- A tie rod bends a tail joint by pulling or pushing on this lever.
- Datum: the joint's upright pin; x to the rear, y to the right.
- It is fixed for good to the flat underside of a square steel tube, 22.2 mm wide in one place and 25.4 mm in the other.
- Rod: an M8 ball joint at x 0, y -28, bolted from below. With the tail straight, the rod's other end is 230 mm ahead of the pin on the narrower tube and 250 mm on the wider, and 22.5 mm to the right. It sits on a face 9.5 mm below this tube's underside, and the rod must lie level.
- A lug of the link ahead turns about the pin at the same height. Its end has a 12.5 mm radius, and it runs forward. It swings up to 9° each way.
- Load: about 1 kN along the rod.
- Damp surroundings.
- 60 a year.

The rod lies level only if its seat is 9.5 mm below the tube, so a single 9.53 mm plate sets the height without packing. It is S235, laser-cut, tapped M8 and welded on, then primed against the damp with the thread kept clear.

The lug occupies the space round the pin. The arm is therefore rooted 16 to 42 mm behind it and reaches forward and outward to the bolt. Its inner edge passes 15.3 mm from the pin, almost 3 mm clear of the lug's end.

At the side of the narrower tube the arm is about 26 mm wide. The rod runs aslant, and with the tail bent its line passes up to 25 mm from the middle of that section, so 1 kN gives 25 N m and about 23 MPa in the plate's plane. The ball's centre also lies 12 mm below the plate's middle, which twists the arm with 12 N m and adds about 20 MPa of shear. S235 yields at 235 MPa, so the arm holds. The end round the bolt is 18 mm wide.

The model, in CadQuery:

```python
"""Tail arm."""

import cadquery as cq

STOUT = 9.53
PIN = 8
LUG_W = 25
ARM_REACH = (52, 28, 28)
ARM_ROOT = (16, 42)
TIE_BOSS = 9

reach = ARM_REACH[1]

(front, back), side = ARM_ROOT, 1.5 - LUG_W / 2
corners = [(front, 2), (front, side), (-TIE_BOSS, TIE_BOSS - reach), (-TIE_BOSS, -TIE_BOSS - reach), (TIE_BOSS, -TIE_BOSS - reach), (back, side), (back, 2)]

result = (
    cq.Workplane("XY")
    .polyline(corners)
    .close()
    .extrude(STOUT)
    .edges("|Z")
    .fillet(5)
    .faces(">Z")
    .workplane(origin=(0, -reach, 0))
    .hole(PIN)
)
```
